Needed 400 times a year, this plate holds a 150 W servomotor in a robot's fork and lets the fitter set the tension of its belt. Take the motor's axis as datum. The motor reaches the plate through an opening 48 mm long and 43 high; its pilot is 30 mm across and 2.5 high, and it has two M4 screw holes on one diagonal, on a 46 mm circle, with the heads on the motor's side. The fork's milled pocket round the opening is 80 by 42 mm and has M4 threads at ±30 mm along and ±12 mm up. The belt pulls with about 70 N, 20 mm in front of the pocket's floor, toward a pulley 222 mm away and 11° off the pocket's length. The pulley on the motor leaves 14 mm over the floor. The place is covered and dry.

The plate bridges an opening and has to slide, carry a motor and stay thin. I make it from 4 mm S235, laser cut, tapped in a jig and zinc plated. Steel matters for the threads: the motor's M4 screws get only the plate's thickness, one diameter, which is enough in steel and short in aluminium.

At 74 × 40 mm it rests on 13 mm of the fork at each end of the opening and has 3 mm to move each way in the pocket. A 30.2 mm hole centres the motor's pilot.

Four slots, 4.5 mm wide with 3 mm between their end centres, let it shift 1.5 mm each way. The belt runs only 11° off that line, so its loop changes by 2 × 1.5 × cos 11° = 2.9 mm either way. The fixing screws' heads end 8 mm over the floor, clear of the pulley.

The model, in FreeCAD:

```python
"""J5 motor plate."""

import math
import FreeCAD as App
import Part
from FreeCAD import Vector

CLEARANCE = {3: 3.4, 4: 4.5, 5: 5.5, 6: 6.6, 8: 9, 10: 11, 12: 13.5}


def polar(r, angle):
    return r * math.cos(math.radians(angle)), r * math.sin(math.radians(angle))


def spaced(count, start=0):
    return [start + 360 * k / count for k in range(count)]


def corners(a, b):
    return [(a, b), (-a, b), (-a, -b), (a, -b)]


def circle_of(pcd, angles):
    """Points on a bolt circle."""
    return [polar(pcd / 2, angle) for angle in angles]


def drill(body, points, d, depth):
    """Cuts patterns of holes; threads stand at their major diameter."""
    return body.cut([Part.makeCylinder(d / 2, depth, Vector(x, y, 0)) for x, y in points])


def slot(x, y, length, width, depth):
    """A slot along X; length is between the centres of its ends."""
    a, r = length / 2, width / 2
    wire = Part.Wire([
        Part.LineSegment(Vector(x - a, y - r, 0), Vector(x + a, y - r, 0)).toShape(),
        Part.Arc(Vector(x + a, y - r, 0), Vector(x + a + r, y, 0), Vector(x + a, y + r, 0)).toShape(),
        Part.LineSegment(Vector(x + a, y + r, 0), Vector(x - a, y + r, 0)).toShape(),
        Part.Arc(Vector(x - a, y + r, 0), Vector(x - a - r, y, 0), Vector(x - a, y - r, 0)).toShape(),
    ])
    return Part.Face(wire).extrude(Vector(0, 0, depth))


M150 = {"pilot": 30, "pcd": 46, "screw": 4}
MOTOR_ANGLES = spaced(4, 45)
MOTOR_PLATE, MOTOR_SLOTS = (74, 40, 4), corners(30, 12)
PLATE_MOTOR_TAPS = circle_of(M150["pcd"], MOTOR_ANGLES[::2])


def motor_plate_blank():
    length, width, thickness = MOTOR_PLATE
    plate = Part.makeBox(length, width, thickness, Vector(-length / 2, -width / 2, 0))
    upright = [e for e in plate.Edges if e.BoundBox.ZLength > thickness / 2]
    plate = plate.makeFillet(5, upright)
    tools = [Part.makeCylinder(M150["pilot"] / 2 + 0.1, thickness)]
    tools += [slot(x, y, 3, CLEARANCE[4], thickness) for x, y in MOTOR_SLOTS]
    return plate.cut(tools)


part = drill(motor_plate_blank(), PLATE_MOTOR_TAPS, M150["screw"], MOTOR_PLATE[2])

result = part
Part.show(result)
```
